A motor's rear ball bearing must not creep forward out of its seat when a boxed motor is dropped on its nose. We reckon with 440 N along the shaft. Please design the piece that holds the bearing's outer ring back.

Take the shaft's axis and the bearing's front face as datum. The outer ring is 35 mm across; its rubber shield begins inside 30 mm and must not be touched. The ring stands 0.2 mm proud of the boss round it. Three M3 screws come through that boss from behind, 20.5 mm from the axis at 45, 165 and 285°, and nobody can reach the front with a nut or spanner.

Ahead of the bearing, the turning rotor leaves 3 mm. The piece goes in through a resin bore of 49.4 mm. Dry, up to 110 °C; 30,000 a year.

Since no nut can be held at the front, the clamp carries the threads itself. A flat ring does the job: stamped from 2 mm DC01 strip, tapped three times and zinc plated.

The bore is 30.5 mm. That clears the shield and leaves a band about 2 mm wide on the bearing's outer ring. The outside is 48 mm, 0.7 mm a side less than the resin bore, and leaves 2 mm of steel outside each thread.

At 2 mm thick the plate holds four turns of M3 thread. In the drop each screw takes 440 / 3 = 147 N. It also leaves 1 mm to the turning rotor.

Because the bearing stands 0.2 mm proud, the plate meets the ring before the boss, and the screws' pull goes into the bearing.

The model, in CadQuery:

```python
"""Bearing clamp.

Z runs along the shaft to the rear. z = 0 is the clamp's front face; the bearing's front face, the brief's datum, lies at z = 2.
"""

import math
import cadquery as cq

CLAMP_D = 48
CLAMP_BORE = 30.5
CLAMP_T = 2
CLAMP_SCREW_AT = 20.5
CLAMP_ANGLES = (45, 165, 285)


def turn(point, degrees):
    """A point of the XY plane, turned about the origin."""
    c, s = math.cos(math.radians(degrees)), math.sin(math.radians(degrees))
    return (point[0] * c - point[1] * s, point[0] * s + point[1] * c, *point[2:])


CLAMP_SCREWS = [turn((CLAMP_SCREW_AT, 0), angle) for angle in CLAMP_ANGLES]

# Three M3 screws draw it against the rear bearing's outer ring
clamp = (
    cq.Workplane("XY")
    .circle(CLAMP_D / 2)
    .circle(CLAMP_BORE / 2)
    .pushPoints(CLAMP_SCREWS)
    .circle(1.5)
    .extrude(CLAMP_T)
)

result = clamp
```
